Three of these posts in each brake, 36,000 a year, hold a fixed plate at the right distance from a magnet body, each with an M2 screw through it at 14 mm radius. Between plate and body lie a 2.3 mm armature, a 3.0 mm friction disc 23.8 mm across, and the air gap, which must be 0.1 mm within 0.03 mm. The armature slides along the posts in notches 3.5 mm wide and leans on them with half the brake's torque, 0.29 N·m. The fixed plate takes the other half from the disc and passes it to the body through the same posts.

Length is what matters here: 0.1 + 2.3 + 3.0 = 5.4 mm. Any error goes straight into the air gap, so the length is ground after the post is turned, drilled and parted from bar. Free-cutting steel suits such a small turned part.

The outside is 3.4 mm, which gives the armature 0.1 mm of play in its notches: free to slide, with little rattle. It also leaves 0.4 mm to the rim of the friction disc. If one post took both halves of the torque it would see 0.58 / 0.014 = 41 N, little for a steel tube clamped at both ends.

The bore is 2.1 mm, close round the M2 screw, so the screw also centres the post. Chamfers of 0.1 mm on the outer edges keep burrs off the seating faces.

CAD program (CadQuery, mm):

```python
"""Brake spacer."""

import cadquery as cq

BRAKE_GAP = 0.1
ARMATURE_T = 2.3
DISC_T = 3
SPACER_D = 3.4
SPACER_BORE = 2.1
SPACER_L = BRAKE_GAP + ARMATURE_T + DISC_T

result = (
    cq.Workplane("XY")
    .circle(SPACER_D / 2)
    .circle(SPACER_BORE / 2)
    .extrude(SPACER_L)
    .edges(cq.selectors.RadiusNthSelector(-1))
    .chamfer(0.1)
)
```
